Background: in a stepper's rotor a flat ring magnet is trapped between two toothed iron cores of opposite polarity. Nothing yet keeps it central. We need a piece, one on each core's face, that does so.

Requirements:
- Magnet: 33 mm outside, 2 mm thick, magnetised through its thickness. Both core faces must still touch it.
- Core: 37.85 mm outside once ground, with 50 tooth gaps 0.8 mm deep, 1.4 wide at the mouth and 0.9 at the root. The piece is bonded to its face.
- The stator's bore is 38 mm, so nothing may stand beyond the core's outline.
- As little flux as possible should cross directly from one core's piece to the other's.
- Resin fills the spaces afterwards, and the rotor is then ground outside.
- Speed to 4,000 r/min; 120,000 pieces a year.

The magnet needs a rim round it, and that rim may as well work as part of the core. So it is a ring of electrical steel with the core's own 50 teeth, which adds 0.5 mm of working tooth length to each core.

The bore is 33.2 mm, 0.1 of play all round the magnet. Behind the tooth gaps 1.5 mm of steel is left, enough to keep the ring in one piece through stamping and bonding.

The outside is stamped at 38.05 mm, which leaves 0.1 mm on the radius to grind down to 37.85. A ring stamped to 37.85 has no stock for the wheel: where it sits off centre its teeth stay low, and their air gap is wider than 0.075. The roots of the tooth gaps lie where the ground rotor needs them, so the gaps are 0.9 mm deep as stamped and 0.8 once ground. The core's sheets need the same stock, and their designer is asked for it: 38.05 mm outside, with the roots left where they are.

Thickness decides the leakage. Two rings of 0.5 mm in the 2 mm between the cores leave 1.0 mm between opposite poles. The way through the stator crosses two air gaps of 0.075, so most of the flux goes there. Thicker rings would close that space; at 1 mm each they would touch and short the magnet.

The model, in build123d:

```python
"""Rotor ring lamination."""

import functools
import math
from build123d import *

SHEET = 0.5
BORE = 38
TOOTH_SHARE, TOOTH_DEPTH = 0.42, 0.8
AIR_GAP = 0.075
ROTOR_D = BORE - 2 * AIR_GAP  # once ground
GRIND_STOCK = 0.1  # on the radius, for grinding the finished rotor
ROTOR_TEETH = 50
TOOTH_STEP = 360 / ROTOR_TEETH
MAGNET_D = 33
MAGNET_SEAT_D = MAGNET_D + 0.2


def polar(radius, angle):
    """The point so many degrees clockwise from straight up."""
    return radius * math.sin(math.radians(angle)), radius * math.cos(math.radians(angle))


def turned(corners, angle):
    """Corners turned clockwise about the origin."""
    s, c = polar(1, angle)
    return [(x * c + y * s, y * c - x * s, *rest) for x, y, *rest in corners]


def both_sides(corners):
    """The left half of an outline, then the given right half."""
    return [(-x, *rest) for x, *rest in reversed(corners) if x] + list(corners)


def outline(corners, z=0):
    """The face inside a clockwise outline, looking up at height z."""
    with BuildSketch(Plane.XY.offset(z)) as face:
        Polygon(*[c[:2] for c in reversed(corners)], align=None)
        for radius in {c[2] for c in corners} - {0}:
            spots = [Vector(c[:2]) for c in corners if c[2] == radius]
            fillet([v for v in face.vertices() if any((Vector(v) - s).length < 1e-4 for s in spots)], radius)
    return face.sketch


def gap_corners(tip, root, step):
    """The gap between two teeth, straight up from the origin; it runs out past their tips."""
    mouth = tip * math.sin(math.radians((1 - TOOTH_SHARE) * step / 2))
    past = tip + math.copysign(0.6, tip - root)
    corners = both_sides([(mouth * 0.65, root, 0), (mouth, math.sqrt(tip ** 2 - mouth ** 2), 0), (mouth, past, 0)])
    return corners if root > tip else corners[::-1]


def rotor_gaps(diameter, depth):
    gap = gap_corners(diameter / 2, diameter / 2 - depth, TOOTH_STEP)
    return [turned(gap, k * TOOTH_STEP) for k in range(ROTOR_TEETH)]


@functools.cache
def toothed_disc(diameter, depth):
    with BuildSketch() as disc:
        Circle(diameter / 2 + GRIND_STOCK)
        add([outline(gap) for gap in rotor_gaps(diameter, depth)], mode=Mode.SUBTRACT)
    return disc.sketch


def toothed_sheet(diameter, depth, bore):
    with BuildSketch() as sheet:
        add(toothed_disc(diameter, depth))
        Circle(bore / 2, mode=Mode.SUBTRACT)
    return sheet.sketch


with BuildPart() as lamination:
    extrude(toothed_sheet(ROTOR_D, TOOTH_DEPTH, MAGNET_SEAT_D), SHEET)

result = lamination.part
```
